Two pulleys and a toothed belt run at 3,000 rpm on the end of a cleanroom axis and must be shut in, both for fingers and for belt dust, which is sucked away through the plate behind them. The pulleys are 54 mm across their flanges and sit on the centre line, 110 mm apart, the lower one 45 mm above the plate's lower edge. From that plate's face the pulleys reach 40 mm out, and four spacers with M4 threads stand 50 mm high, ±49.5 mm from the centre line and 176 mm apart in height, the lower two 12 mm above the plate's lower edge; the plate is 206 mm high and, below its top 112 mm, only 116 mm wide, and air must be able to enter round the cover's edge. The cover is wiped daily and comes off for belt service; 400 a year are wanted.

A five-sided pan, 200 x 116 mm, shuts in both pulleys and is no wider than the plate's lower part. I fold it from 1.5 mm DC01 sheet: at 400 a year a laser and a press brake need no tool of their own, and steel sheet takes a powder coat that can be wiped.

The top rests on the four spacers, so it stands 10 mm clear of the pulleys, and four M4 screws through 4.8 mm holes release it. The walls are 51.2 mm deep and stop 0.3 mm short of the plate. That gap lets the suction draw air inward, and it keeps the walls from lifting the top off its spacers.

The end walls run the full width and close the corners below the bends, with 0.2 mm left to the side walls for folding. At each top corner, where two bends meet, a notch of 3 mm stays open: too small for a finger, and the suction draws air in there too. The bends have a 1.5 mm inside radius, so no sharp fold faces the operator. Cut edges do: those of the end walls lie bare at the four corners, and left square they can cut the hand that wipes them. So the flat blank goes through an edge-rounding machine, which breaks all cut edges on both faces by 0.3 to 0.5 mm, with the notches and the rim. This comes before folding, as no tool reaches into the 0.2 mm gaps afterwards, and before the powder coat. The program draws it at the ends of the walls, where the hand passes, as a radius of 0.4 mm; the other cut edges are drawn plain.

The part in CadQuery (millimetres):

```python
"""Belt cover.

x runs up the plate, from the cover's middle, 106 below the plate's top; z = 0 is the outside of the cover's top, 51.5 from the plate's face, and z points away from the plate.
"""

from math import sqrt
import cadquery as cq

SHEET_T, BEND_R, CORNER_GAP = 1.5, 1.5, 0.2    # sheet, inside radius of the bends, gap between end and side walls
BEND_OUT = BEND_R + SHEET_T
EDGE_R = 0.4                                   # all cut edges of the blank are rounded by 0.3 to 0.5 before folding; drawn at the ends of the walls only
CASE_W, CASE_Z0, CASE_Z1 = 116, -94, 106       # the cover's width, and its lower and upper end, as heights from where the plate narrows
CASE_SCREW_Y = 49.5
CASE_SCREW_INSET = 12
PILLAR_L = 50
CASE_GAP = 0.3
BOTH = (-1, 1)

CASE_SCREWS = [(s * CASE_SCREW_Y, z) for s in BOTH for z in (CASE_Z0 + CASE_SCREW_INSET, CASE_Z1 - CASE_SCREW_INSET)]


def bend(plane, edge, half):
    """A quarter bend from a top face at z = 0 down into a wall whose outside lies at `edge`."""
    u, v = edge - BEND_OUT, -BEND_OUT
    outer, inner = BEND_OUT / sqrt(2), BEND_R / sqrt(2)
    return (
        cq.Workplane(plane)
        .moveTo(u, 0)
        .threePointArc((u + outer, v + outer), (edge, v))
        .lineTo(edge - SHEET_T, v)
        .threePointArc((u + inner, v + inner), (u, -SHEET_T))
        .close()
        .extrude(half, both=True)
    )


def pan(length, width, depth, end_w):
    """A folded pan, open downward from z = 0. end_w: the width of its end walls."""
    a, b = length / 2 - BEND_OUT, width / 2 - BEND_OUT
    side_l = 2 * (a + BEND_R - CORNER_GAP)
    wall_h = depth - BEND_OUT

    end_wall = (
        cq.Workplane("XY")
        .box(SHEET_T, end_w, wall_h, centered=(False, True, False))
        .edges("|Z").fillet(EDGE_R)
        .translate((length / 2 - SHEET_T, 0, -depth))
    )
    side_wall = (
        cq.Workplane("XY")
        .box(side_l, SHEET_T, wall_h, centered=(True, False, False))
        .edges("|Z").fillet(EDGE_R)
        .translate((0, width / 2 - SHEET_T, -depth))
    )
    end = bend("XZ", length / 2, b).union(end_wall)
    side = bend("YZ", width / 2, a).union(side_wall)

    return (
        cq.Workplane("XY", origin=(0, 0, -SHEET_T))
        .box(2 * a, 2 * b, SHEET_T, centered=(True, True, False))
        .union(end)
        .union(end.mirror("YZ"))
        .union(side)
        .union(side.mirror("XZ"))
    )


CASE_PAN = (CASE_Z1 - CASE_Z0, CASE_W, PILLAR_L + SHEET_T - CASE_GAP, CASE_W)  # its end walls close the corners below the bends
CASE_MID = (CASE_Z0 + CASE_Z1) / 2
CASE_HOLES, CASE_HOLE = [(z - CASE_MID, y) for y, z in CASE_SCREWS], 4.8

cover = (
    pan(*CASE_PAN)
    .faces(">Z").workplane(origin=(0, 0, 0))
    .pushPoints(CASE_HOLES)
    .hole(CASE_HOLE)
)

result = cover
```
